Between measurements a loose measuring head, weighing about 1 N, is parked on four posts on top of the instrument. You are designing the post; all four are the same, so we need 1000 a year.

- The head has four feet, 7 mm across with a 1.5 mm chamfer at the tip, one for each post. The user sets it down by hand and it must not slide off.
- The feet are 11 mm long. A sample tube hangs 39 to 40.6 mm below the plate they are fixed to. Its tip may sink at most 2.2 mm below the deck's top face, into a hole there.
- The post stands on that deck. An M3 screw comes up through the deck and reaches 7.3 mm above its face.

Someone may knock a post sideways at its top with 50 N. Spills and wiping with 70% ethanol are to be expected.

The hanging tube sets the height. With the feet carried 27.5 mm above the deck, the longest tube sinks 40.6 - 11 - 27.5 = 2.1 mm into its hole. A seat 3 mm deep then makes the column 30.5 mm high. Taller would only lengthen the lever of a knock.

The seat is 8 mm across for a 7 mm foot, easy to hit by hand. It is deeper than the foot's chamfer, so 1.5 mm of straight side holds the head in place.

A 50 N push at the top tips the column about its edge, so the 16 mm diameter matters: 50 x 30.5 / 8 = 191 N in the screw. With half of the thread's cylinder carrying, 191 / (0.5 x π x 3 x 7.3) is 5.6 MPa, which acetal bears. It also withstands water and ethanol, and turns and taps cleanly from bar.

The thread is 8.5 mm deep, 1.2 mm more than the screw needs. Above it 19 mm stays solid, so liquid in the seat can't run down to the screw.

The model, in FreeCAD:

```python
"""Parking column."""

import FreeCAD as App
import Part
from FreeCAD import Vector

M3 = 3
COLUMN_D, COLUMN_H, COLUMN_EDGE = 16, 30.5, 0.5
SEAT_D, SEAT_DEPTH, COLUMN_THREAD = 8, 3, 8.5  # the seat takes the head's foot past its chamfer

column = Part.makeCylinder(COLUMN_D / 2, COLUMN_H)
top_edges = [e for e in column.Edges if e.BoundBox.ZMin > COLUMN_H - 0.01]
column = column.makeChamfer(COLUMN_EDGE, top_edges)

seat = Part.makeCylinder(SEAT_D / 2, SEAT_DEPTH, Vector(0, 0, COLUMN_H - SEAT_DEPTH))
thread = Part.makeCylinder(M3 / 2, COLUMN_THREAD)
column = column.cut(seat).cut(thread)

result = column
Part.show(result)
```
